A heavy-lift drone carries its rotors on carbon tubes held between two thin plates. Near the plates' outer edge, one of these pieces above the tube and one below it grip each arm.

- Tube: 30 mm outside, wall 1 mm, midway between plate faces 44 mm apart.
- Each plate has two 4.5 mm holes, 18.5 mm either side of the tube's axis. Their line is the datum.
- The plates end 7 to 8 mm outboard of the datum. Support for the tube should carry on at least 40 mm outboard, so that the load doesn't leave the thin wall at the plates' edge.
- Another clamp ends 11.5 mm inboard of the datum. Covers stand 24 mm either side of the axis.
- Load: about 1.2 kN, up or down, from rotor thrust on the arm.
- Outdoors, salty air.
- 320 a year; upper and lower pieces should be interchangeable.

The load goes straight from the tube into a plate, so the piece is a block with a flat back and a 30 mm groove. I mill it from 6061-T6 and anodise it against the salt. The block is 12 mm long and 46 mm wide, which leaves 1 mm to each cover. Over the groove's 30 mm width, 1.2 kN gives only 3.3 MPa.

Each half stops 0.5 mm short of the tube's middle, so two like halves leave a 1 mm gap and the bolts close on the tube, not on each other. A small chamfer leads the tube into the groove.

Outboard, a half shell of 34 mm diameter runs on for 39 mm, to 45 mm from the bolts. Its 2 mm wall gives more easily than the block, so support fades along the tube. The tight spot is between groove and bolt hole, where 1.25 mm of metal remains, less at the chamfer. The bolts pull along that wall and don't bear on it.

The model, in build123d:

```python
"""Nose clamp."""

from build123d import *

UP = (Align.CENTER, Align.CENTER, Align.MIN)
CLEAR = {2.5: 2.7, 3: 3.4, 4: 4.5}
GAP = 44
ARM_D = 30
ROOT_U = 281
NOSE_BLOCK = 12
NOSE_L = 39
NOSE_D = 34
CLAMP_W, CLAMP_SLIT, CLAMP_BOLT_V, LEAD_IN = 46, 1, 18.5, 0.5
LEG_U = 312
CLAMP_U = (ROOT_U + LEG_U) / 2  # the middle of the other clamp, inboard
SOCKET_SCREWS = [(0, CLAMP_BOLT_V), (0, -CLAMP_BOLT_V), (CLAMP_U - LEG_U, 0)]


def pairs(spots):
    return [(u, side * v) for u, v in spots for side in (1, -1)]


ROOT_BOLTS = [(ROOT_U, v) for v in (-CLAMP_BOLT_V, 0, CLAMP_BOLT_V)]  # bolts of the other clamp, inboard; this piece has none of them


def clamp_holes(nose):
    if nose:
        return pairs([(0, CLAMP_BOLT_V)])
    return [(u - CLAMP_U, v) for u, v in ROOT_BOLTS + [(LEG_U + u, v) for u, v in SOCKET_SCREWS]]


length = NOSE_BLOCK
nose = NOSE_L

with BuildPart() as clamp:
    with BuildSketch(Plane.YZ.offset(-length / 2)):
        with Locations((0, CLAMP_SLIT / 2)):
            Rectangle(CLAMP_W, (GAP - CLAMP_SLIT) / 2, align=(Align.CENTER, Align.MIN))
    extrude(amount=length)
    if nose:
        with BuildSketch(Plane.YZ.offset(length / 2)):
            Circle(NOSE_D / 2)
            with Locations((0, CLAMP_SLIT / 2)):
                Rectangle(CLAMP_W, GAP, align=(Align.CENTER, Align.MAX), mode=Mode.SUBTRACT)
        extrude(amount=nose)
    Cylinder(ARM_D / 2, 2 * (length + nose), rotation=(0, 90, 0), mode=Mode.SUBTRACT)
    with BuildSketch(Plane.YZ):  # lead-in of the groove
        with Locations((0, CLAMP_SLIT / 2)):
            Trapezoid(ARM_D + 2 * LEAD_IN, 2 * LEAD_IN, 45, align=(Align.CENTER, Align.MIN))
    extrude(amount=length + nose, both=True, mode=Mode.SUBTRACT)
    with Locations(*clamp_holes(nose)):
        Cylinder(CLEAR[4] / 2, GAP, align=UP, mode=Mode.SUBTRACT)

result = clamp.part
```
